A servo motor drives a robot's shoulder reducer, but the reducer's gears lie well in front of the motor. This part bridges the distance.

Distances are from the motor's mounting face.

- Motor shaft: 19 mm, from a shoulder at 5 mm to its end at 34 mm, with a 6 mm key and an M6 thread in the end.
- Three planet gears, module 1.25 with 48 teeth, stand evenly round the axis at a radius of 41.25 mm. Their teeth lie from 94 to 104 mm.
- The way in to the planets is a 36 mm bore.
- Torque 12 N m continuous and 22 N m at peak, both ways, up to 4,200 rpm.
- It runs in grease and must last as long as the reducer.
- 400 a year.

The planets fix the teeth: 2 × 41.25/1.25 − 48 = 18 teeth of module 1.25, 25 mm over the tips, which pass the 36 mm bore. The toothed end runs from 93 to 105 mm, 1 mm past the planets on each side.

No bearing is needed at the far end, because three planets at equal angles centre the gear between them. Each mesh carries 22/(3 × 0.01125) = 650 N at peak. The steel is case-hardened and ground for wear.

Behind the teeth the neck is 18 mm, less than their 19.4 mm root, so the hob runs out freely. With its 6.6 mm hole it sees only 20 MPa in torsion at peak.

The 30 mm hub has a keyed 19 mm bore that ends in a 26 mm recess, where the slotting tool can run out; a broach could not pass the 6.6 mm hole behind it. A long M6 screw through the whole gear draws it against the shaft's shoulder, so it can be fitted and removed from the toothed end.

CAD program (FreeCAD, mm):

```python
"""J2 input gear."""

import math
import FreeCAD as App
import Part
from FreeCAD import Vector

PZ = Vector(0, 0, 1)
LEAD_IN = 0.5
SCREW_CLEARANCE = 6.6
KEY = (6, 2.5)  # DIN 6885: width, height over the shaft
MOTOR_BOSS, MOTOR_SHAFT = 4, 19
MODULE, SUN = 1.25, 18
GEAR_Z = (19, 29)
J2_FACE = 120
J2_MOTOR_Y = 45


def polar(radius, angle):
    return Vector(radius * math.cos(math.radians(angle)), radius * math.sin(math.radians(angle)), 0)


def spaced(count, start=0):
    return [start + 360 * k / count for k in range(count)]


def steps(start, *sections):
    """The line of a stepped shaft or bore: where it starts, then (diameter, where that ends)."""
    starts = [start, *(z for _, z in sections)]
    return [p for (d, z), z0 in zip(sections, starts) for p in ((d, z0), (d, z))]


def half_section(outer, inner):
    """The corners of a turned piece, on the XZ plane; its square outside edges are chamfered."""
    points, out = [Vector(d / 2, 0, z) for d, z in [*outer, *inner[::-1]]], []
    for k, p in enumerate(points):
        a, b = points[k - 1] - p, points[(k + 1) % len(points)] - p
        square = abs(a.dot(b)) < 1e-6 and a.cross(b).y > 0 and min(a.Length, b.Length) > 2.4 * LEAD_IN
        out += [p + a.normalize() * LEAD_IN, p + b.normalize() * LEAD_IN] if square else [p]
    return out


def tooth_flank(module, teeth):
    """(radius, half the tooth's angle) from root to tip of a 20 degree involute tooth, thinned for backlash."""
    pitch, pressure = module * teeth / 2, math.radians(20)
    base, root, tip = pitch * math.cos(pressure), pitch - 1.25 * module, pitch + module
    start = max(base, root + 0.1 * module)
    involute = lambda a: math.tan(a) - a
    half = lambda r: math.degrees((math.pi / 2 - 0.04) / teeth + involute(pressure) - involute(math.acos(base / r)))
    return [(root, half(start)), *((r, half(r)) for r in (start, (start + tip) / 2, tip))]


def gear_face(module, teeth):
    """A spur gear's outline, with a tooth on +x."""
    flank, edges = tooth_flank(module, teeth), []
    for a in spaced(teeth):
        up, down = [polar(r, a - h) for r, h in flank], [polar(r, a + h) for r, h in flank[::-1]]
        next_root = polar(flank[0][0], a + 360 / teeth - flank[0][1])
        edges += [Part.LineSegment(up[0], up[1]).toShape(),
                  Part.Arc(up[1], up[2], up[3]).toShape(),
                  Part.LineSegment(up[3], down[0]).toShape(),
                  Part.Arc(down[0], down[1], down[2]).toShape(),
                  Part.LineSegment(down[2], down[3]).toShape(),
                  Part.LineSegment(down[3], next_root).toShape()]
    return Part.Face(Part.Wire(edges))


def tip_of(module, teeth):
    return module * (teeth + 2)


def cut_teeth(blank, module, teeth, start, end):
    toothed = gear_face(module, teeth).extrude(PZ * (end - start))
    toothed.translate(PZ * start)
    gaps = Part.makeCylinder(tip_of(module, teeth) / 2 + 1, end - start, PZ * start).cut(toothed)
    return blank.cut(gaps)


def cut_keyway(blank, shaft, start, end):
    width, height = KEY
    return blank.cut(Part.makeBox(shaft / 2 + height + 0.3, width, end - start, Vector(0, -width / 2, start)))


# The long pinion that passes through a reducer; gap is from the motor's flange to the reducer's.
gap = J2_FACE - J2_MOTOR_Y
shoulder = MOTOR_BOSS + 1  # where the motor's shaft steps down to its keyed end
rim, end, neck = gap + GEAR_Z[0] - 1, gap + GEAR_Z[1] + 1, round(MODULE * (SUN - 3.2))

outer = steps(shoulder, (30, 44), (neck, rim), (tip_of(MODULE, SUN), end))
inner = [*steps(shoulder, (MOTOR_SHAFT, 32), (26, 36)), (MOTOR_SHAFT - 1, 36), *steps(39.4, (SCREW_CLEARANCE, end))]

points = half_section(outer, inner)
section = Part.Face(Part.makePolygon(points + [points[0]]))
wheel = section.revolve(Vector(0, 0, 0), PZ, 360)
wheel = cut_teeth(wheel, MODULE, SUN, rim, end)
wheel = cut_keyway(wheel, MOTOR_SHAFT, shoulder, 33)

result = wheel.removeSplitter()
Part.show(result)
```
